This is the link between the rolling and the bending axis of a robot's wrist: it turns with the forearm's reducer and carries the next reducer square to it. From the point where the two axes cross, the first reducer's face is 230 mm behind, with a 170 mm rim and 18 M10 threads on a 150 mm circle, in three groups of six, 16 degrees apart, one group centred on the left. A 10 mm pin stands on the same circle at the right. The second's face is 70 mm to the right, with a 150 mm rim and 15 M10 screws on 120, 22.5 degrees apart; a 10 mm pin takes the sixteenth place, at the rear. Both rims enter 8 mm. On the first axis run two bearings of 80 mm outside diameter, the front one ending 69 mm behind the crossing, then a bevel gear 76 mm across that meets its mate there. On the left, a 60 mm bearing sleeve sits from 39 to 56 mm out. The tool's housing swings past: from 90 to 140 mm behind the crossing, stay within 54 mm of the first axis. Each reducer gives up to 3.4 kN m, and the load is 2.06 kN. We need 1,500 a year, greased inside.

Two flanges at right angles, joined by a hollow neck full of gears, make a shape for casting. Ductile iron in a sand mould with cores suits 1,500 a year, and it takes shock better than grey iron. Milling and boring from three sides finish the seats.

The neck is the tight spot. It may be 54 mm in radius and must hold 80 mm bearings, so I make it 50 mm, with a 10 mm wall and about 4 mm of air. If it began to widen at 100 mm behind the crossing, it would grow to 53.2 mm at 140 mm, where 0.8 mm of air would be left. A sand casting can err by more, so the 50 mm goes on past 140 mm behind. Its bending stress there at the second reducer's peak is (3,375,000 + 2,060 x 140) / 58,000 = 63 MPa. The first reducer's peak twists it with 3,375,000 / 116,000 = 29 MPa besides. Together they count as √(63² + 3 x 29²) = 81 MPa, and the common ductile irons yield at 250 or more. Toward the rear it widens into a 25 mm flange, whose 18 screws go in from the front, back into the reducer.

One bore of 80.02 mm takes both bearings from behind, against a single shoulder, so they line up. But the gear must pass that shoulder, which leaves it 1.5 mm high, and the bearing's rounded corner would take up all of that. So the bore goes 3 mm deeper than the front bearing, for a steel ring ahead of it, 3 mm thick, 80 mm outside and 71 mm inside. The ring's edges are broken by only 0.5 mm, so 1 mm of the shoulder bears it. It goes on the shaft before the gear, and grease holds it to the bearing while the shaft goes in. The right face has 15 M10 threads, 20.5 mm deep. The left nose has a 60.04 mm seat, 17 mm deep, for the sleeve. A tapped outlet lets old grease out.

The part in CadQuery (millimetres):

```python
"""Wrist body. The origin is where the two axes cross; x is forward, y to the left, z up. J4 is the first axis, J5 the second."""

import math
import cadquery as cq

FOREARM = 1280
STOCK = 3
PLAY = 0.04
PITCH = {10: 1.5}
CIRCLIP = {35: (33, 1.5, 3.9, 5.6)}  # DIN 471: groove, thickness, width, lug
EASY = 0.02  # play of a ring that stands still, filled with retaining compound
DOWEL = (10, 20)
ZERO_PIN = 6
# Two-stage cycloidal reducers. dowel: its angle on the hub's bolt circle, seen on the link
J4_UNIT = {"carrier_d": 170, "flange_at": 35, "flange": 30, "hub_circle": 150, "dowel": 180}
J5_UNIT = {"carrier_d": 150, "hub_circle": 120, "hub_count": 16, "hub_thread": 10, "dowel": 180}
PILOT = 8
BEARINGS = {"6307": (35, 80, 21)}
# Bevel gears of a 1 to 1 pair; back is measured from the cone's apex.
SMALL_MITRE, LARGE_MITRE = {"back": 38}, {"back": 66}
SMALL_SHIM = 1
LARGE_SHIM = 1.5
FOREARM_NOSE = 985
J4_FACE = FOREARM_NOSE + J4_UNIT["flange"] + J4_UNIT["flange_at"]
SHOULDER_RING = 3  # thickness of the steel ring, 80 outside and 71 inside, between the neck's shoulder and the front bearing
NECK_SHOULDER = -LARGE_MITRE["back"] - LARGE_SHIM - CIRCLIP[35][1] + SHOULDER_RING
NECK_R, NOSE_R, NOSE_Y, WRIST_FLANGE, WRIST_REAR = 50, 52, 56, 25, J4_FACE - FOREARM
J5_FACE_Y = -70
WRIST_SKIRT = WRIST_REAR - 32
SLEEVE_SEAT = 60 + PLAY
J4_ZERO_R = 118
J5_ZERO_R = 48


def polar(r, degrees):
    return r * math.cos(math.radians(degrees)), r * math.sin(math.radians(degrees))


def facing(way, x=0, y=0, z=0):
    """The plane through a point that looks along +X, -Y and so on."""
    sign = 1 if way[0] == "+" else -1
    normal = tuple(sign if axis == way[1] else 0 for axis in "XYZ")
    return cq.Plane((x, y, z), (0, 1, 0) if way[1] == "X" else (1, 0, 0), normal)


def outline(corners):
    """A sketch through corners (u, v), or (u, v, fillet)."""
    points = [c[:2] for c in corners]
    sketch = cq.Sketch().polygon(points + points[:1]).reset()
    for c in corners:
        if len(c) > 2:
            sketch = sketch.vertices(cq.selectors.NearestToPointSelector((c[0], c[1], 0))).fillet(c[2]).reset()
    return sketch


def lathe(corners, plane):
    """Revolves a half section (radius, height, fillet) about the plane's normal."""
    section = cq.Plane(plane.origin, plane.xDir, plane.yDir * -1)
    return cq.Workplane(section).placeSketch(outline(corners)).revolve(360, (0, 0, 0), (0, 1, 0))


def rod(d, z0, z1, plane, spots=((0, 0),)):
    return cq.Workplane(plane).workplane(offset=z0).pushPoints(spots).circle(d / 2).extrude(z1 - z0)


def point(d, tip=140):
    """Length of a drill's point."""
    return d / 2 / math.tan(math.radians(tip / 2))


def seat(plane, d, depth, lead=0, rise=5):
    """A machined round face or bore, depth below its plane. lead: the lead-in chamfer of a fit."""
    r = d / 2
    mouth = [(r, -lead), (r + lead, 0), (r, 0)] if lead else []
    return lathe([(0, -depth), (r, -depth), *mouth, (r, rise), (0, rise)], plane)


def blind_holes(plane, spots, d, depth, drill, deep, tip=140):
    """Holes finished to d and depth, with the drill that goes first reaching deep."""
    corners = [(0, 1), (d / 2, 1), (d / 2, -depth), (drill / 2, -depth)]
    if deep > depth:
        corners.append((drill / 2, -deep))
    corners.append((0, -deep - point(drill, tip)))
    tool = lathe(corners, cq.Plane.XY()).val()
    return cq.Workplane(plane).pushPoints(spots).eachpoint(lambda loc: tool.moved(loc), True)


def tapped(plane, spots, d, depth, pitch):
    return blind_holes(plane, spots, d, depth, d - pitch, depth + 3 * pitch)


def dowel_hole(plane, spot, d, depth, tip=140):
    return blind_holes(plane, [spot], d, depth + 1, d - 0.3, depth + 1, tip)


def hub_dowel(unit, plane):
    return dowel_hole(plane, polar(unit["hub_circle"] / 2, unit["dowel"]), DOWEL[0], DOWEL[1] / 2 + 1)


ALONG = facing("+X")
J5_AXIS = facing("+Y")
FRONT = WRIST_REAR + WRIST_FLANGE

# the neck stays slim where the tool's housing swings past
neck = lathe(
    [
        (0, WRIST_SKIRT),
        (103, WRIST_SKIRT, 2),
        (102, WRIST_REAR + 4, 6),
        (92, WRIST_REAR + 7, 2),
        (90, FRONT, 4),
        (63, FRONT, 4),
        (NECK_R + 8, -175, 80),
        (NECK_R, -150, 50),
        (NECK_R, 0),
        (0, 0),
    ],
    ALONG,
)
nose = lathe(
    [
        (0, J5_FACE_Y - PILOT),
        (84, J5_FACE_Y - PILOT, 2),
        (84, -54, 10),
        (NOSE_R + 2, -15, 25),
        (NOSE_R, NOSE_Y + STOCK),
        (0, NOSE_Y + STOCK),
    ],
    J5_AXIS,
)
# zero mark pad
mark_pad = (
    cq.Workplane("XY")
    .box(WRIST_REAR - WRIST_SKIRT - 2, 10, 64)
    .edges("|Z").fillet(3)
    .faces("|Z").edges().fillet(2)
    .translate(((WRIST_SKIRT + 2 + WRIST_REAR) / 2, -103, 0))
)
zero_lug = (
    cq.Workplane("YZ", origin=(WRIST_SKIRT, 0, 0))
    .polyline([(96, -22), (J4_ZERO_R + 9, -10), (J4_ZERO_R + 9, 10), (96, 22)])
    .close()
    .extrude(20)
    .edges("|X and >Y").fillet(8)
)
body = (
    neck.union(nose)
    .union(mark_pad)
    .union(zero_lug)
    .union(rod(14, 30, NOSE_Y + STOCK, J5_AXIS, [(-J5_ZERO_R, 0)]))
)

neck_room = lathe(
    [
        (0, WRIST_REAR - 60),
        (95, WRIST_REAR - 60),
        (95, WRIST_REAR - PILOT),
        (82, WRIST_REAR - PILOT),
        (82, WRIST_REAR - STOCK),
        (35, WRIST_REAR - STOCK),
        (35, -62),
        (40, -57),
        (40, -22),
        (0, -22),
    ],
    ALONG,
)
# room for the mitre gears
gear_room = lathe([(0, -110), (41, -110), (41, 30, 3), (24, 30), (24, 90), (0, 90)], J5_AXIS)
body = body.cut(neck_room.union(gear_room))

# J4 side: pilot, mitre way, J5 shaft bearings, dowel and zero pin
rear = facing("-X", WRIST_REAR)
body = (
    body.cut(seat(facing("-X", WRIST_REAR - PILOT), J4_UNIT["carrier_d"], PILOT, 1))
    .cut(hub_dowel(J4_UNIT, rear))
    .cut(seat(rear, 77, -55 - WRIST_REAR))
    .cut(seat(rear, BEARINGS["6307"][1] + EASY, NECK_SHOULDER - WRIST_REAR, 1))
    .cut(rod(ZERO_PIN, -20, 1, facing("-X", WRIST_SKIRT), [(J4_ZERO_R, 0)]))
)

# J5 side: pilot, dowel and hub screws; the dowel takes the place of one screw
j5_face = facing("-Y", y=J5_FACE_Y)
j5_angles = [k * 360 / J5_UNIT["hub_count"] for k in range(J5_UNIT["hub_count"])]
j5_screws = [polar(J5_UNIT["hub_circle"] / 2, a) for a in j5_angles if a != J5_UNIT["dowel"]]
body = (
    body.cut(seat(facing("-Y", y=J5_FACE_Y - PILOT), J5_UNIT["carrier_d"], PILOT, 1))
    .cut(hub_dowel(J5_UNIT, j5_face))
    .cut(tapped(j5_face, j5_screws, J5_UNIT["hub_thread"], 20.5, PITCH[J5_UNIT["hub_thread"]]))
)

# nose face, zero pin, cross shaft way and sleeve seat
nose_face = facing("+Y", y=NOSE_Y)
body = (
    body.cut(seat(nose_face, 114, 0))
    .cut(dowel_hole(nose_face, (-J5_ZERO_R, 0), ZERO_PIN, 8, tip=118))
    .cut(seat(nose_face, 56, 28))
    .cut(seat(nose_face, SLEEVE_SEAT, NOSE_Y - SMALL_MITRE["back"] - SMALL_SHIM, 1))
)

# grease outlet of the J4 reducer: M10 x 1, for a DIN 71412 nipple or a DIN 906 plug, and the way on to the bath
outlet = facing("+Y", -192, 61)
body = body.cut(tapped(outlet, [(0, 0)], 10, 11, 1)).cut(rod(8, -23, 1, outlet))

# J4 hub screws
j4_screws = [polar(J4_UNIT["hub_circle"] / 2, group + 16 * k - 40) for group in (0, 120, 240) for k in range(6)]
flange_front = facing("+X", FRONT)
body = (
    body.cut(rod(12, -WRIST_FLANGE - 1, 1, flange_front, j4_screws))
    .cut(rod(17, -9, 1, flange_front, j4_screws))
)

result = body
```
